A holding brake needs the disc that carries its friction lining and passes the torque to the shaft. One a motor, 1,500 a year.

Datum is the shaft axis. The disc rides on a steel hub, 41.9 square with corners of radius 5, and must slide freely along it by a few tenths. The lining is moulded onto both sides as rings, 98 inside and 118 outside, and must not rely on its bond alone. The brake holds 50 N m, half on each face.

Three fixed sleeves, 9 mm in diameter, stand round the disc at radius 65. The brake grips at standstill, so heat is slight. The disc turns at up to 5000 rpm when free, and low inertia matters.

A flat disc with a square hole is quickest from plate at this volume: laser cut in C45, with the hole left undersize and then broached. The broach gives straight, square flanks for the hub, which a laser's edge would not.

The hole is 42 across, so the disc slides with 0.1 mm of play. Its corners have a radius of 4, smaller than the hub's 5, which keeps contact on the flats. The price is about 0.36 degrees of rotary play.

At 119 the disc backs the whole lining and passes the sleeves with 1 mm to spare. It is only 4 thick, for low inertia.

Twelve 5 mm holes at radius 54 let the compound flow through and join both rings. If the bond failed, each face's 25 N m would bring 463 N over 236 mm² of compound, or 2 MPa.

The part in build123d (millimetres):

```python
"""Brake disc."""

from math import cos, radians, sin
from build123d import *

DISC_T = 4
DISC_D, LINING_D, LINING_BORE, LINING_KEYS, LINING_KEY_D = 119, 118, 98, 12, 5
HUB_FLATS = 42
HUB_CORNER = 5


def polar(r, angles):
    return [(r * cos(radians(a)), r * sin(radians(a))) for a in angles]


LINING_KEY_POINTS = polar((LINING_D + LINING_BORE) / 4, range(0, 360, 360 // LINING_KEYS))


def disc_outline(flats):
    with BuildSketch() as plate:
        Circle(DISC_D / 2)
        RectangleRounded(flats, flats, HUB_CORNER - 1, mode=Mode.SUBTRACT)
        with Locations(LINING_KEY_POINTS):
            Circle(LINING_KEY_D / 2, mode=Mode.SUBTRACT)
    return plate.sketch


with BuildPart() as disc:
    extrude(disc_outline(HUB_FLATS), DISC_T)

result = disc.part
```
